A stabilising blade hangs on one central arm made of two upright side plates. We need the piece that closes the arm's upper side, 24 a year.

Take the arm's pivot axis as datum.
- The side plates' inner faces are 132 mm apart, and the plates are 10 mm thick.
- A boss of 70 mm diameter runs across at the pivot. Your piece should bear on it.
- The blade's flat upright back is 470 mm ahead.
- Between the side plates, two rims of 90 mm diameter surround the cylinder's pin, 405 mm ahead and 85 mm up. Stay clear of them.
- The arm's underside is closed too. At the pivot the two closing pieces are 76 mm apart, middle to middle.

The worst load is 20 kN from the ground at one end of the blade, 600 mm off centre. It works in wet rubble.

A corner load of 20 kN at 600 mm twists the arm with 12 kNm. Two open side plates would resist that poorly, so this piece has to close a box. At the pivot the box measures 142 × 76 mm between middle planes. The shear flow there is 12 kNm / (2 × 10,800 mm²) = 556 N/mm, and in 6 mm of S355 that is 93 MPa.

It is a plain laser-cut rectangle, 132 mm wide and about 469 mm long, with no bend or hole. It lies on the boss and drops by 1° toward the blade. Lying level, its upper face would be 41 mm above the pivot, and the rims reach down to 40 mm. The slope leaves about 6 mm under them. The front end butts on the blade's back, and all four edges can be welded.

The part in FreeCAD (millimetres):

```python
"""Blade arm top. Drawn flat, not about the pivot: y runs from its end on the boss to the blade's back, and z from its upper face down."""

import FreeCAD as App
import Part
from FreeCAD import Vector
import math


def polar(r, angle, about=(0, 0)):
    return about[0] + r * math.cos(math.radians(angle)), about[1] + r * math.sin(math.radians(angle))


def heading(a, b):
    return math.degrees(math.atan2(b[1] - a[1], b[0] - a[0]))


SKIN = 6
WELD_PLAY = 0.35
PIN, BIG_PIN, FOOT_PIN = 40, 50, 65
BOSS_D = {PIN: 70, BIG_PIN: 80, FOOT_PIN: 100}
FORK = 66
BLADE_Y = -1100
BLADE_H = 255
BLADE_PIVOT = (-560, 165)
BLADE_BACK_Y = BLADE_Y + 70
TOP_SLOPE = 1


def butted(start, angle, face, thickness):
    """Where a plate that leaves start at this angle ends on the face through two points. Its thickness lies to the left, a negative one to the right."""
    way = heading(*face)
    reaches = [math.dist(p, face[0]) * math.sin(math.radians(heading(p, face[0]) - way)) / math.sin(math.radians(angle - way))
               for p in (start, polar(thickness, angle + 90, start))]
    return polar(min(reaches), angle, start)


BACK_FACE = [(BLADE_BACK_Y, 0), (BLADE_BACK_Y, BLADE_H)]
LAP_R = (BOSS_D[PIN] + WELD_PLAY) / 2 + SKIN
TOP_LAP = polar(LAP_R, TOP_SLOPE + 90, BLADE_PIVOT)
ARM_TOP = (TOP_LAP, butted(TOP_LAP, TOP_SLOPE + 180, BACK_FACE, SKIN))
width = 2 * FORK
length = math.dist(*ARM_TOP)
thickness = SKIN

result = Part.makeBox(width, length, thickness, Vector(-width / 2, 0, 0))
Part.show(result)
```
